Needed: a cover for a potted junction box on the back of a solar module, pressed on by machine and opened only with a blade. Sizes are from the centre of the box's rim.

- Rim: 109.6 x 38.6 mm overall, corner radius 3.8 mm. The opening inside is 106.8 x 35.8 mm, and potting fills it to 4 mm below the rim.
- On each long side, at mid-length, is a catch 10 mm long. Its flat underside is 10.6 mm below the rim and it reaches 20.5 mm from the centreline.
- Guard ribs on the box stand 7.5 mm either side of mid-length and reach 21.9 mm from the centreline.
- The module's rear plane is 2.6 mm above the rim, and the glass 17.8 mm below it.
- Outdoors, -40 to +85 °C, flame-retardant.
- 3,000,000 a year, at the lowest tool cost.

The cover must flex to snap on and still be tough in the cold, so it is moulded in flame-retardant PC. The plate is 1.6 mm thick and stays 1.0 mm inside the module's rear plane.

Two hooks, 14 mm wide and 1.2 mm thick, fit between the guard ribs with 0.5 mm each side. Their barbs sit 10.85 mm below the plate, 0.25 mm past the catch, and overlap it by 0.7 mm. Springing over costs a strain of 1.5 x 1.2 x 0.7 / 10.85² = 1.1%, which PC takes easily. The hooks' outer faces are flush with the guards, so fingers find no edge.

A window in the plate above each barb lets the mould form it with a straight pull and no slides. A 2 mm skirt locates the lid in the opening with about 0.35 mm of play a side, and its 0.8 mm chamfer leads it in.

CAD program (CadQuery, mm):

```python
"""Lid."""

import math

import cadquery as cq

BOX_L, BOX_W, BOX_H, BOX_R, BOX_WALL, DRAFT = 110, 39, 17, 4, 1.8, 1
ROOT_R = 0.7
SEAT_Z = 4.4
TERMINAL_T = 0.8
TERMINAL_TOP = SEAT_Z + TERMINAL_T
CORE_D = 2.4
CABLE_Z = PARTING_Z = TERMINAL_TOP + CORE_D / 2
LUG_OUT = 1
LID_T = 1.6
LID_PLAY = 0.2
SKIRT_T = 1.3
SKIRT_H = 2
SKIRT_LEAD = 0.8
HOOK_W, HOOK_T, BARB_W, BARB_OUT, BARB_H, HOOK_WINDOW = 14, 1.2, 7, 0.9, 3, 1.2
BARB_PLAY = 0.25
HOOK_Y = BOX_W / 2 + LUG_OUT + LID_PLAY
BARB_Z = PARTING_Z - BOX_H - BARB_PLAY


def hook_windows():
    """Room over the lid's barbs, through which the mould forms them."""
    height = LID_T - BARB_Z
    flare = 2 * height * math.tan(math.radians(DRAFT / 2))
    window = (
        cq.Workplane("XY", origin=(0, HOOK_Y - HOOK_WINDOW / 2, BARB_Z))
        .rect(BARB_W, HOOK_WINDOW)
        .workplane(offset=height)
        .rect(BARB_W + flare, HOOK_WINDOW + flare)
        .loft()
    )
    return window.union(window.mirror("XZ"))


tip_z, inset = BARB_Z - BARB_H, BOX_WALL + LID_PLAY
narrowing = 2 * -tip_z * math.tan(math.radians(DRAFT / 2))
hook = (
    cq.Workplane("XY", origin=(0, HOOK_Y + HOOK_T / 2, tip_z))
    .rect(HOOK_W - narrowing, HOOK_T - narrowing)
    .workplane(offset=-tip_z)
    .rect(HOOK_W, HOOK_T)
    .loft()
)
barb = (
    cq.Workplane("YZ", origin=(0, HOOK_Y, BARB_Z))
    .polyline([(HOOK_T / 4, -BARB_Z), (0, -BARB_Z), (0, 0), (-BARB_OUT, 0), (-BARB_OUT, -BARB_H / 4),
               (HOOK_T / 4, -BARB_H)])
    .close()
    .extrude(BARB_W / 2, both=True)
)
hook = hook.union(barb)

plate = (
    cq.Workplane("XY")
    .box(BOX_L, BOX_W, LID_T, centered=(True, True, False))
    .edges("|Z")
    .fillet(BOX_R)
    .union(cq.Workplane("XY").box(HOOK_W, 2 * (HOOK_Y + HOOK_T), LID_T, centered=(True, True, False)))
    .faces(">Z")
    .edges()
    .fillet(ROOT_R)
)

# skirt that locates in the box
skirt = (
    cq.Workplane("XY", origin=(0, 0, -SKIRT_H))
    .box(BOX_L - 2 * inset, BOX_W - 2 * inset, SKIRT_H, centered=(True, True, False))
    .edges("|Z")
    .fillet(BOX_R - inset)
    .faces("<Z")
    .edges()
    .chamfer(SKIRT_LEAD)
)
cavity = (
    cq.Workplane("XY", origin=(0, 0, -SKIRT_H))
    .box(BOX_L - 2 * (inset + SKIRT_T), BOX_W - 2 * (inset + SKIRT_T), SKIRT_H, centered=(True, True, False))
    .edges("|Z or >Z")
    .fillet(ROOT_R)
)

lid = (
    plate.union(skirt)
    .cut(cavity)
    .union(hook)
    .union(hook.mirror("XZ"))
    .cut(hook_windows())
)

result = lid
```
